- End stop for a padded shin roller on a leg-training lever. Each machine has two rollers, so 300 discs are needed a year.
- Datum: the roller's axis at its outer end face.
- The roller's core is an aluminium tube, 32 mm outside and 26 inside, that ends on the datum face. It has to be clamped endways.
- Inside the core is a 25 mm steel stub that ends 0.5 mm short of the datum, with an M6 thread 14 mm deep on the axis.
- The leather cover ends flat on the datum face, with a 33 mm opening round the core. That raw edge must be held down.
- Legs and hands touch this end, so nothing may stick out or scratch.
- Load: the screw's clamping force and sideways knocks from a leg. Sweat and disinfectant reach it.

The disc clamps the core and traps the cover's edge, with a single M6 countersunk screw on the axis. It is 304 stainless because sweat and disinfectant reach it, and it is turned complete from bar.

- At 50 mm across it overlaps the cover's 33 mm opening by 8.5 mm all round.
- Its flat inner face bears on the core's end. The stub stops 0.5 mm short, so the screw's force goes into the core and not into the stub.
- It is 6 mm thick. The countersink, 13.4 mm wide at the mouth, takes the screw's head flush and still leaves about 2.6 mm of plain 6.6 mm bore beneath.
- A 16 mm screw then reaches 9.5 mm into the stub's thread, about one and a half diameters.
- The outer rim has a 2 mm chamfer for the skin. The inner rim has only 0.3 mm, so that it holds the leather close to its edge.

CAD program (build123d, mm):

```python
"""Roller disc."""

import math
from build123d import *

CLEAR = {3: 3.4, 4: 4.5, 5: 5.5, 6: 6.6, 8: 9, 10: 11, 12: 13.5}  # clearance holes by thread


def sin(degrees):
    return math.sin(math.radians(degrees))


def tan(degrees):
    return math.tan(math.radians(degrees))


DISC_D = 50
DISC_T = 6


def rounded_path(points, closed=False):
    """Lines through (point, corner radius) pairs, joined by tangent arcs."""
    spots, stops, edges = [Vector(p) for p, _ in points], [], []
    for k, (p, (_, r)) in enumerate(zip(spots, points)):
        if not r:
            stops.append((p, None, p))
            continue
        a, b = (spots[k - 1] - p).normalized(), (spots[(k + 1) % len(spots)] - p).normalized()
        half = a.get_angle(b) / 2
        stops.append((p + a * (r / tan(half)), p + (a + b).normalized() * (r / sin(half) - r), p + b * (r / tan(half))))
    for k, (start, middle, end) in enumerate(stops):
        if middle is not None:
            edges.append(Edge.make_three_point_arc(start, middle, end))
        following = stops[(k + 1) % len(stops)][0]
        if (closed or k < len(stops) - 1) and (following - end).length > 1e-6:
            edges.append(Edge.make_line(end, following))
    return Wire(edges)


def outline(points):
    """A face from corners (u, v) or (u, v, radius), looking along +z."""
    face = Face(rounded_path([(p[:2], p[2] if len(p) > 2 else 0) for p in points], closed=True))
    return face if face.normal_at().Z > 0 else -face


def turned(profile):
    """A half section of corners (radius, z), to revolve about z."""
    return Plane.XZ * outline(profile)


def sunk_disc(d, t, thread, edge):
    """A disc with a countersink for ISO 10642."""
    bore, head = CLEAR[thread] / 2, 1.12 * thread
    return turned([(bore, 0), (d / 2 - 0.3, 0), (d / 2, 0.3), (d / 2, t - edge), (d / 2 - edge, t), (head, t), (bore, t - head + bore)])


with BuildPart() as part:
    revolve(sunk_disc(DISC_D, DISC_T, 6, 2), Axis.Z)

result = part.part
```
